Cooling air rises between a furnace's hot inner tray and its painted shell. Where the furnace splits into two halves, a strip along each side must cover this gap, let air through, and steady the tray's lip on the shell's rim.

- Lip and rim lie in one plane. From the shell's outer face, the rim reaches in 18 mm, and the lip runs from 39 to 57 mm.
- The rim's outer edge is rounded to 3 mm.
- The tray is 1334 mm long, of 1 mm 304 sheet, and reaches 200 °C.
- The rim has M4 threads 11 mm from the outer face, at −610, −300, 10, 320 and 630 mm from the middle.
- The tray slides up to 1.7 mm lengthways over the rim as it heats, but must not move sideways.
- Shut, the halves are 8 mm apart. Strip and screw heads may use 4 mm of that.
- Four per furnace, 160 a year.

The strip has to move with the tray and slide on the shell. I spot weld it to the tray's lip and let it ride on stepped screws in the rim. Being 304 like the tray, it grows at the same rate and needs no coating.

It is a flat laser-cut sheet, 1334 × 53.5 × 1.5 mm. Its outer edge stops 3.5 mm inside the shell's face, just clear of the rim's rounding, so it lies flat.

The five screw slots are 7.4 mm wide for a 7 mm step, which holds the lip sideways within 0.2 mm. They let the strip travel 3 mm each way, against the 1.7 mm needed. A step 2 mm high keeps the screw's head 0.5 mm off the sheet, so it never clamps.

Air passes through 24 slots of 40 × 10 mm, about 24 × 378 = 9,100 mm². They lie wholly over the 21 mm gap, and 12 mm bridges between them tie the two edges together.

The part in build123d (millimetres):

```python
"""Vent strip. Steadies the tray's lip on the shell's rim and covers the air gap; y = 0 is its row of screws."""

from build123d import *

SKIN = 1.5
LINER = 1
BODY_W = 460
BOARD = 48
HEATER_W = 283
HEATER_PLAY = 0.5
LINING_W = HEATER_W + 2 * (HEATER_PLAY + BOARD)
TRAY_L = 1334
TRAY_LIP = 18
STRIP_STEP = (7, 2)
SLIDE_PLAY = 0.4
SLIDE_ROOM = 6
STRIP_IN, STRIP_OUT = LINING_W / 2 + LINER - TRAY_LIP, BODY_W / 2 - 3.5
STRIP_SCREW_X, STRIP_SCREW_Y = (-610, -300, 10, 320, 630), BODY_W / 2 - 11  # off centre, so that the two halves' screw heads miss each other
STRIP_SLOTS, STRIP_SLOT, STRIP_SLOT_PITCH, STRIP_SLOT_Y = 24, (40, 10), 52, 202

with BuildPart() as strip:
    with BuildSketch():
        with Locations((0, (STRIP_IN + STRIP_OUT) / 2 - STRIP_SCREW_Y)):
            RectangleRounded(TRAY_L, STRIP_OUT - STRIP_IN, 2)
        with Locations((0, STRIP_SLOT_Y - STRIP_SCREW_Y)):
            with GridLocations(STRIP_SLOT_PITCH, 0, STRIP_SLOTS, 1):
                SlotOverall(*STRIP_SLOT, mode=Mode.SUBTRACT)
        with Locations(*[(x, 0) for x in STRIP_SCREW_X]):  # room for the tray's growth
            SlotCenterToCenter(SLIDE_ROOM, STRIP_STEP[0] + SLIDE_PLAY, mode=Mode.SUBTRACT)
    extrude(amount=SKIN)

result = strip.part
```
